A sweeping roller, 80 mm across when new and 450 mm long, turns 37.5 mm above the floor and needs a hood that gathers dust for a vacuum of up to 4 kPa. A steel end plate, links and wheel lugs will be welded to it; the inner faces of this plate and of a removable cover at the other end lie 232 mm either side of the middle. A steel hose pipe of 37 mm bore joins it straight above the middle of the roller's axis. Rubber lips hang on M4 press-in studs 32 mm above the floor: at 67 and 201 mm either side of the middle behind, and at 221 mm in front. Between these two front lips, a hinged flap with a lip of its own closes the gap, and rests on the hood's front wall when shut. The head swings up 6.9° about a pivot 100 mm ahead of the roller's axis and 50 mm above the floor, and may then touch the base plate, 96 mm above the floor. One per robot, 50 robots a year.

Steel parts are welded on all round, so the hood is steel as well: S235 sheet, 1.5 mm, laser cut and bent four times by 45°. It is zinc plated only after the welding, as zinc under the torch gives off harmful fumes and makes the seams porous.

It is 464 mm long, to fit between the end plate and the cover, and 88 mm wide, which leaves 2.5 mm beside the new bristles. Its top lies 81 mm above the floor. The bevelled shoulders matter: at 6.9° a square rear corner would reach about 98 mm, past the base plate, while the bevelled one just touches at 96.

The walls end 22 mm above the floor, and the lips close the rest. A 37 mm hole matches the pipe's bore, so no ledge catches dirt. Six 4 mm holes take the studs. With 4 kPa on the flat top, 48.5 mm wide, the sheet sees about 3 MPa there. The walls are free at their lower edge and also bear the pull on the lips, so the load reaches from the floor to their bends, 61 mm up. There they see up to about 20 MPa, still far below the 235 MPa at which the steel yields.

CAD program (build123d, mm):

```python
"""Roller casing. The origin is the middle of the roller's axis, 37.5 mm above the floor; x points to the rear, z up."""

import math
from build123d import *

ROLLER_R = 40
ROLLER_L = 450
BRISTLE_BEND = 2.5
ROLLER_Z = ROLLER_R - BRISTLE_BEND
CASING_T, CASING_HALF, CASING_END, CASING_CUT, CASING_EDGE, CASING_TOP = 1.5, 44, ROLLER_L / 2 + 7, 19, 22, 43.5
CASING_LOW = CASING_EDGE - ROLLER_Z  # lower edge of its walls, from the roller's axis
LIP_Z = 32
CLAMP = (420, 20, 2)
CLAMP_STUDS = (-201, -67, 67, 201)
CORNER_Y = (CLAMP[0] / 2 + CASING_END) / 2
HOSE_D = 40
CUT = Mode.SUBTRACT


def about(width):
    return -width / 2, width / 2


def rod(d, low, high, at=(0, 0), plane=Plane.XY):
    return Solid.make_cylinder(d / 2, high - low, Plane(plane.from_local_coords((*at, low)), x_dir=plane.x_dir, z_dir=plane.z_dir))


def rods(d, low, high, spots, plane=Plane.XY):
    return [rod(d, low, high, at, plane) for at in spots]


def folded(path, t, width):
    """Sheet bent along y to a middle line (x, z), with inside radii of one thickness."""
    points = [Vector(p) for p in path]
    ways = [(b - a).normalized() for a, b in zip(points, points[1:])]
    mitres = [(a + b).rotate(Axis.Z, 90) * (t / 2 / (1 + a.dot(b))) for a, b in zip([ways[0], *ways], [*ways, ways[-1]])]
    with BuildPart() as part:
        with BuildSketch(Plane.XZ) as section:
            Polygon(*[p - m for p, m in zip(points, mitres)], *[p + m for p, m in zip(points, mitres)][::-1], align=None)
            for p, m, a, b in zip(points[1:], mitres[1:], ways, ways[1:]):
                inward = m * math.copysign(1, a.cross(b).Z)
                fillet(section.vertices().sort_by_distance(p + inward)[0], t)
                fillet(section.vertices().sort_by_distance(p - inward)[0], 2 * t)
        extrude(amount=width / 2, both=True)
    return part.part


CASING_SIDE = [(CASING_HALF - CASING_T / 2 - CASING_CUT, CASING_TOP - CASING_T / 2), (CASING_HALF - CASING_T / 2, CASING_TOP - CASING_T / 2 - CASING_CUT), (CASING_HALF - CASING_T / 2, CASING_LOW)]
CASING_PATH = [(-x, z) for x, z in CASING_SIDE[::-1]] + CASING_SIDE

with BuildPart() as part:
    add(folded(CASING_PATH, CASING_T, 2 * CASING_END))
    add(rod(HOSE_D - 2 * CASING_T, 0, 50), mode=CUT)
    for wall, row in (((-CASING_HALF, 0), about(2 * CORNER_Y)), ((0, CASING_HALF), CLAMP_STUDS)):
        add(rods(4, *wall, [(y, LIP_Z - ROLLER_Z) for y in row], Plane.YZ), mode=CUT)

result = part.part
```
